- Holds a belt pulley on the end of its axle and clamps a 3 mm flange and a 3 mm belt-guard ring against it.
- Datum: the clamping plane, which is level with the axle's end, and the axle's axis.
- Axle: M3 tapped holes on the axis and at 11 mm radius, at 0°, 120° and 240°.
- Pulley: printed, with 2.4 mm pilot holes at 33 mm radius, 20° to each side of 0°, 120° and 240°.
- Guard: a 12 mm wide finger rises through the plane and runs outward at 68°. Lugs 10 mm wide stand at 68°, 188° and 308°. All of these start 21.4 mm from the axis. On the other arm these angles are mirrored.
- Torque passes through a hexagon, so this part sees only sideways pushes.
- Must come off for belt changes. Dry, indoors; ten a year.

The guard's finger and lugs have to rise through this part's plane, so a full disc will not fit. The plate has a 21 mm radius hub, just inside the lugs, and three lobes that reach out over the pulley's screw pairs. The gaps between the lobes leave the finger and lugs free.

With the torque in the hexagon, the plate needs only to stay flat under its screws. It is PLA, 5 mm thick, printed flat and solid, so the screw heads bear on full plastic and the lobes bend along their layers.

Four M3 screws hold it to the axle and six tapping screws to the pulley, all driven from outside. The outer heads sink 2.4 mm, which leaves 2.6 mm under them. The inner heads sink 1.6 mm and keep 3.4 mm. The upper edges have a 0.8 mm chamfer.

The part in CadQuery (millimetres):

```python
"""Spider."""

import math
import cadquery as cq

CLEAR = {3: 3.4, 4: 4.5, 5: 5.5}
SPIDER_T = 5
SPIDER_INNER_R = 11
SPIDER_SCREW_R = 33
SPIDER_SCREW_SPREAD = 20


def polar(r, angle):
    return r * math.cos(math.radians(angle)), r * math.sin(math.radians(angle))


SPIDER_INNER = [(0, 0)] + [polar(SPIDER_INNER_R, a) for a in (0, 120, 240)]
SPIDER_OUTER = [polar(SPIDER_SCREW_R, a + k * SPIDER_SCREW_SPREAD) for a in (0, 120, 240) for k in (1, -1)]
SPIDER_HUB_R = 21
SPIDER_BORE, SPIDER_INNER_BORE = 2.4, 1.6  # counterbores


def make_spider():
    arm = (
        cq.Workplane("XY")
        .polyline([polar(16, -34), polar(43, -31), polar(41, 0), polar(43, 31), polar(16, 34)])
        .close()
        .extrude(SPIDER_T)
    )
    # the two outer corners, then the blunt tip between them
    for x, y, r in [(*polar(43, -31), 5.5), (*polar(43, 31), 5.5), (*polar(41, 0), 30)]:
        arm = arm.edges(cq.selectors.NearestToPointSelector((x, y, SPIDER_T / 2))).fillet(r)

    spider = cq.Workplane("XY").circle(SPIDER_HUB_R).extrude(SPIDER_T)
    for a in (0, 120, 240):
        spider = spider.union(arm.rotate((0, 0, 0), (0, 0, 1), a))

    return (
        spider.faces(">Z").edges().chamfer(0.8)
        .faces(">Z").workplane(origin=(0, 0, 0))
        .pushPoints(SPIDER_OUTER)
        .cboreHole(CLEAR[3], 6, SPIDER_BORE)
        .faces(">Z").workplane(origin=(0, 0, 0))
        .pushPoints(SPIDER_INNER)
        .cboreHole(CLEAR[3], 6.2, SPIDER_INNER_BORE)
    )


result = make_spider()
```
